Keys, display and stop button of a mower share this panel. Measure x from the centreline, y rearward from the front axle, z from the ground. It lies on the shell at z 226.5, from y 212 to 364, 172 mm wide in front and 158 behind, with screws at (±70, 222), (±70, 291) and (±62, 329). Below hangs a circuit board with its top at z 230.6 and screws at (±37, 232) and (±37, 290). Its four keys are at x ±10 and ±29, y 276; its display, 52 × 20 mm, is at y 247. A film of 86 × 68 mm, with openings for keys and display, is stuck on round them. The stop button, 146 × 50 mm about y 329, hinges on 2.5 mm pins at y 308, z 238.7 and sinks 6 mm at its rear edge. Two stems at (±35, 338) pass through, each with a 13.2 mm spring round it and a 9 mm washer at its lower end, which meets the panel's underside at z 232.3 and keeps the springs from lifting the button out. Expect a fist on the button, sun and hose. 20,000 a year.

Everything here is pressed from above and wired from below, so the panel is one ASA moulding with all screws hidden underneath.

The keypad stands on a raised pad with its face at z 247.5 and a roof 2.5 mm thick. The pad has four key holes of 10 mm and the display's opening. Bosses from its roof hold the board, so the distance from key to switch does not depend on the shell.

Behind it a well takes the stop button. Its floor, at z 235.5, is the end stop for the button's rear edge, so floor and pins share the load of a fist. The well is 1 mm longer at the back, where the button swings. Raised collars of 10.8 mm centre the springs and keep standing water out of the stem holes; two 3 mm holes drain the well.

Solid blocks beside the well are left for the hinge pins. Their holes lie across the pull and are drilled later.

The model, in FreeCAD:

```python
"""Top panel."""

import math
import FreeCAD as App
import Part
from FreeCAD import Vector


def tan(degrees):
    return math.tan(math.radians(degrees))


def both(half):
    """A symmetric outline from its right half."""
    return [*half, *((-x, y) for x, y in half[::-1])]


def corners(w, h, x=0, y=0):
    return [(x + w / 2, y - h / 2), (x + w / 2, y + h / 2), (x - w / 2, y + h / 2), (x - w / 2, y - h / 2)]


SKIN_ROWS = [
    ((-167, 116), (66, -164, 117), (74, -163, 117), (172, -149, 130), (193, -136, 149), (226, -127, 84)),
    ((-138, 138), (73, -136, 137), (82, -135, 136), (181, -121, 148), (196, -126, 168), (226, -123, 130)),
    ((-105, 159), (81, -105, 158), (90, -105, 152), (166, -92, 158), (196, -109, 188), (225, -110, 168)),
    ((-70, 181), (88, -70, 180), (97, -70, 167), (140, -58, 169), (195, -85, 209), (225, -82, 202)),
    ((-32, 202), (93, -32, 199), (106, -32, 186), (136, -22, 187), (194, -54, 227), (224, -48, 222)),
    ((10, 218), (97, 10, 215), (114, 10, 205), (134, 16, 208), (193, -18, 238), (223, -14, 231)),
    ((55, 229), (100, 55, 226), (120, 55, 219), (140, 56, 223), (192, 20, 240), (223, 20, 231)),
    ((102, 235), (102, 102, 231), (123, 102, 223), (150, 96, 222), (193, 60, 229), (224, 57, 219)),
    ((152, 239), (103, 152, 234), (124, 152, 224), (158, 140, 212), (197, 100, 203), (224, 96, 190)),
    ((205, 243), (103, 205, 237), (123, 205, 225), (162, 192, 203), (205, 146, 172), (224, 142, 156)),
    ((262, 246), (102, 262, 239), (121, 262, 228), (164, 256, 198), (210, 220, 156), (223, 220, 139)),
    ((322, 248), (99, 322, 240), (118, 322, 229), (162, 320, 196), (207, 305, 152), (219, 305, 136)),
    ((388, 246), (92, 388, 238), (111, 388, 228), (156, 388, 196), (196, 386, 150), (208, 388, 134)),
    ((455, 239), (80, 455, 232), (98, 455, 222), (139, 455, 193), (175, 456, 149), (187, 460, 133)),
    ((512, 218), (66, 508, 212), (82, 506, 204), (116, 503, 182), (147, 502, 148), (157, 510, 132)),
    ((546, 168), (52, 543, 166), (64, 541, 164), (94, 535, 158), (117, 526, 147), (125, 537, 131)),  # the tail
]
NOSE_SHOULDER = ((-179, 84), (70, -176, 84), (79, -175, 84), (184, -153, 84), (226, -127, 84))
TAIL_SHOULDER = ((553, 140), (55, 551, 138), (68, 549, 137), (100, 544, 134), (125, 537, 131))
SKIN_FOOT, SKIRT_LEAN = 30, 0.04  # the skin runs down to this height, and leans out as it falls
WALL = 3
ROOT_R = 1
PANEL_PLAN, PANEL_SEAT = [(86, 212), (79, 300), (79, 364)], 226.5
PANEL_SCREWS = [(x, y) for x in (-70, 70) for y in (222, 291)] + [(-62, 329), (62, 329)]
KEYPAD, KEYPAD_Y, KEYPAD_Z, KEY_XS, KEY_Y, DISPLAY_Y = (86, 68), 260, 247.5, (-29, -10, 10, 29), 276, 247
DISPLAY = (52, 20)
KEY_BOARD_Z = 229
KEY_BOARD_SCREWS = [(x, y) for x in (-37, 37) for y in (232, 290)]
STOP_Y = 329
STOP = (146, 50)
STOP_FLOOR = 235.5
STOP_STEM_X = 35
STOP_HINGE = (-21, 238.7)
STOP_BOSS_X = 78
STOP_STEM_Y = 9
STOP_WASHER_Z = 232.3
STOP_SEAT = 251
STOP_DRAINS = [(-48, 348), (48, 348)]
SMALL_PILOT = 2.3


def outline(points, r, inset=0, z=0):
    """A closed counter-clockwise outline with round corners, drawn in by inset."""
    bends = []
    for k, point in enumerate(points):
        before, here, after = (Vector(p[0], p[1], z) for p in (points[k - 1], point, points[(k + 1) % len(points)]))
        come, go = (here - before).normalize(), (after - here).normalize()
        turn = math.atan2(come.cross(go).z, come.dot(go))
        inward = Vector(-come.y - go.y, come.x + go.x, 0).normalize()
        here = here + inward * (inset / math.cos(turn / 2))
        radius = max(r - math.copysign(1, turn) * inset, 0.3)
        run = radius * abs(math.tan(turn / 2))
        middle = here + inward * (math.copysign(radius, turn) * (1 / math.cos(turn / 2) - 1))
        bends.append((here - come * run, middle, here + go * run))
    edges = []
    for (start, middle, end), following in zip(bends, bends[1:] + bends[:1]):
        edges.append(Part.Arc(start, middle, end).toShape())
        edges.append(Part.makeLine(end, following[0]))
    return Part.Wire(edges)


def prism(points, r, root, tip, inset=0, draft=1):
    """An outline raised from root to tip; it narrows toward the tip by the draft."""
    return Part.makeLoft([outline(points, r, inset, root), outline(points, r, inset + abs(tip - root) * tan(draft), tip)], True, True)


def post(x, y, d, root, tip, draft=0.7):
    """A round boss or bore of diameter d at its tip, wider toward its root by the draft."""
    base, way, high = Vector(x, y, root), Vector(0, 0, tip - root), abs(tip - root)
    if draft:
        return Part.makeCone(d / 2 + high * tan(draft), d / 2, high, base, way)
    return Part.makeCylinder(d / 2, high, base, way)


def hole(x, y, d, start, end):
    return post(x, y, d, start, end, 0)


def pilot(x, y, d, mouth, end):
    """The drafted hole for a thread-forming screw, of diameter d at its mouth."""
    return post(x, y, d - 2 * abs(end - mouth) * tan(0.7), mouth, end, 0.7)


def rounded(solid, radius, height):
    """The solid with its edges at that height rounded."""
    return solid.makeFillet(radius, [e for e in solid.Edges if all(abs(v.Z - height) < 0.01 for v in e.Vertexes)])


def blend(a, b, share):
    return a + (b - a) * share


def across(row):
    """The control points of one row, from the left ridge over the spine to the right ridge."""
    (y, z), *rest = row[:5]
    edge, foot, valley, ridge = (Vector(*p) for p in rest)
    crown = Vector(edge.x * 0.4, blend(edge.y, y, 1.33), blend(edge.z, z, 1.33))
    right = [crown, edge, foot, blend(foot, valley, 0.7), valley, blend(valley, ridge, 0.2), ridge]
    return [Vector(-p.x, p.y, p.z) for p in right[::-1]] + right


def skirt(shoulder, way):
    """Where the skirt that hangs from a shoulder point ends."""
    return Vector(shoulder.x, shoulder.y, SKIN_FOOT) + way.normalize() * (SKIRT_LEAN * (shoulder.z - SKIN_FOOT))


def skin_net():
    """The rows with one more between each two, and the bands that close nose and tail."""
    keys = []
    for k, row in enumerate(SKIN_ROWS):
        shoulder = Vector(*row[5])
        base = skirt(shoulder, Vector(1, -1 if k == 0 else max(0, k - 12) * 0.6, 0))
        keys.append([Vector(-p.x, p.y, p.z) for p in (base, shoulder)] + across(row) + [shoulder, base])
    keys = [[a * 3 - b * 3 + c for a, b, c in zip(*keys[:3])], *keys, [a * 3 - b * 3 + c for a, b, c in zip(*keys[:-4:-1])]]
    rows = []
    for a, b, c, d in zip(keys, keys[1:], keys[2:], keys[3:]):
        rows += [b, [((q + r) * 9 - p - s) * (1 / 16) for p, q, r, s in zip(a, b, c, d)]]
    rows.append(keys[-2])
    ends = []
    for row, line, way in ((rows[0], NOSE_SHOULDER, -1), (rows[-1], TAIL_SHOULDER, 1)):
        shoulder = [row[1], *across(line)[1:-1], row[-2]]
        base = [row[0], *(skirt(p, Vector(p.x / 250, way, 0)) for p in shoulder[1:-1]), row[-1]]
        ends.append([row[2:-2], shoulder, base])
    return ends[0][::-1], rows, ends[1]


def skin_normals(net):
    """For each point of the net, the step that moves all faces round it one millimetre inward."""
    normals = {}
    for grid in net:
        for front, back in zip(grid, grid[1:]):
            for a, b, c, d in zip(front, front[1:], back[1:], back):
                for corner, after, before in ((a, b, d), (b, c, a), (c, d, b), (d, a, c)):
                    normals.setdefault(id(corner), []).append((before - corner).cross(after - corner).normalize())
    steps = {}
    for point, around in normals.items():
        step = sum(around, Vector()).normalize()
        for _ in range(12):
            step = step + sum((n * (1 - n.dot(step)) for n in around), Vector()) * (1 / len(around))
        steps[point] = step
    return steps


def flank(five):
    curve = Part.BSplineCurve()
    curve.buildFromPolesMultsKnots(five, [4, 1, 4], [0, 0.5, 1], False, 3)
    return curve.toShape()


def skin_edges(points):
    """One curve for each strip of the skin."""
    top = Part.BezierCurve()
    top.setPoles(points[7:11])
    return [
        Part.makeLine(points[0], points[1]),
        Part.makeLine(points[1], points[2]),
        flank(points[2:7]),
        Part.makeLine(points[6], points[7]),
        top.toShape(),
        Part.makeLine(points[10], points[11]),
        flank(points[11:16]),
        Part.makeLine(points[15], points[16]),
        Part.makeLine(points[16], points[17]),
    ]


SKIN_NET = skin_net()
SKIN_NORMALS = skin_normals(SKIN_NET)


def skin(depth=0.0):
    """The body under the top strip of the outer skin, or what lies that deep under its surface."""
    def sunk(point):
        moved = point + SKIN_NORMALS[id(point)] * depth
        return moved if point.z > SKIN_FOOT + 1 else Vector(moved.x, moved.y, SKIN_FOOT - depth)
    wires = [Part.Wire(skin_edges([sunk(p) for p in row])) for row in SKIN_NET[1]]
    strips = Part.makeLoft(wires, False, False, False, 8).Faces
    top = min(strips, key=lambda f: abs(f.CenterOfMass.x))
    return top.extrude(Vector(0, 0, -60))


def ceiling(inside, x, y):
    """The height of the outer skin's inner face, which here is the panel's own underside."""
    return max(v.Z for v in Part.makeLine(Vector(x, y, 200), Vector(x, y, 260)).common(inside).Vertexes)


STOP_STEMS = both([(STOP_STEM_X, STOP_Y + STOP_STEM_Y)])
STOP_AXIS = (STOP_Y + STOP_HINGE[0], STOP_HINGE[1])


def make_panel():
    well = corners(STOP[0], STOP[1] + 1, 0, STOP_Y + 0.5)  # longer at the back, where the button swings
    inside = skin(WALL)

    room = inside.fuse(prism(corners(*KEYPAD, 0, KEYPAD_Y), 6, KEYPAD_Z - 2.5, 232, 1.8, -8))
    room = room.cut(rounded(prism(well, 8, STOP_FLOOR - 2, 260, -2.8, -1), ROOT_R + 2, STOP_FLOOR - 2))
    rim = [e for e in room.Edges if all(v.Z > STOP_FLOOR + 2 and v.Y > 296 for v in e.Vertexes)]
    room = room.makeFillet(ROOT_R, rim)
    room = room.cut(prism(corners(2 * STOP_BOSS_X, 6, 0, STOP_AXIS[0]), 1, STOP_FLOOR, 250, 0, -0.6))
    room = room.cut([post(x, y, 6.4, 250, PANEL_SEAT) for x, y in PANEL_SCREWS] + [post(x, y, 11.4, 240, STOP_WASHER_Z) for x, y in STOP_STEMS])
    room = room.cut([post(x, y, 6.4, 250, KEY_BOARD_Z + 1.6) for x, y in KEY_BOARD_SCREWS])

    panel = prism(both(PANEL_PLAN), 8, PANEL_SEAT - 1, 260, 0.3, 0)
    panel = panel.common(skin())
    panel = panel.fuse(prism(corners(*KEYPAD, 0, KEYPAD_Y), 6, KEYPAD_Z, 238, -0.6, -8))
    panel = panel.cut(room)
    panel = panel.cut(rounded(prism(well, 8, STOP_FLOOR, 260, -0.5, -1), ROOT_R, STOP_FLOOR))
    panel = panel.fuse([post(x, y, 10.8, STOP_FLOOR - 1, STOP_FLOOR + 1.5) for x, y in STOP_STEMS])
    panel = panel.cut(
        [pilot(x, y, SMALL_PILOT, PANEL_SEAT, STOP_FLOOR - 1.2 if y > 300 else ceiling(inside, x, y)) for x, y in PANEL_SCREWS]
        + [pilot(x, y, SMALL_PILOT, KEY_BOARD_Z + 1.6, KEYPAD_Z - 2.5) for x, y in KEY_BOARD_SCREWS]
    )
    panel = panel.cut(
        [post(x, y, 7.2, STOP_SEAT, STOP_WASHER_Z) for x, y in STOP_STEMS]
        + [hole(x, KEY_Y, 10, 240, 250) for x in KEY_XS]
        + [hole(x, y, 3, 230, 240) for x, y in STOP_DRAINS]
    )
    panel = panel.cut(prism(corners(*DISPLAY, 0, DISPLAY_Y), 2, 240, 250, 0, 0))
    return panel.removeSplitter()


result = make_panel()
Part.show(result)
```
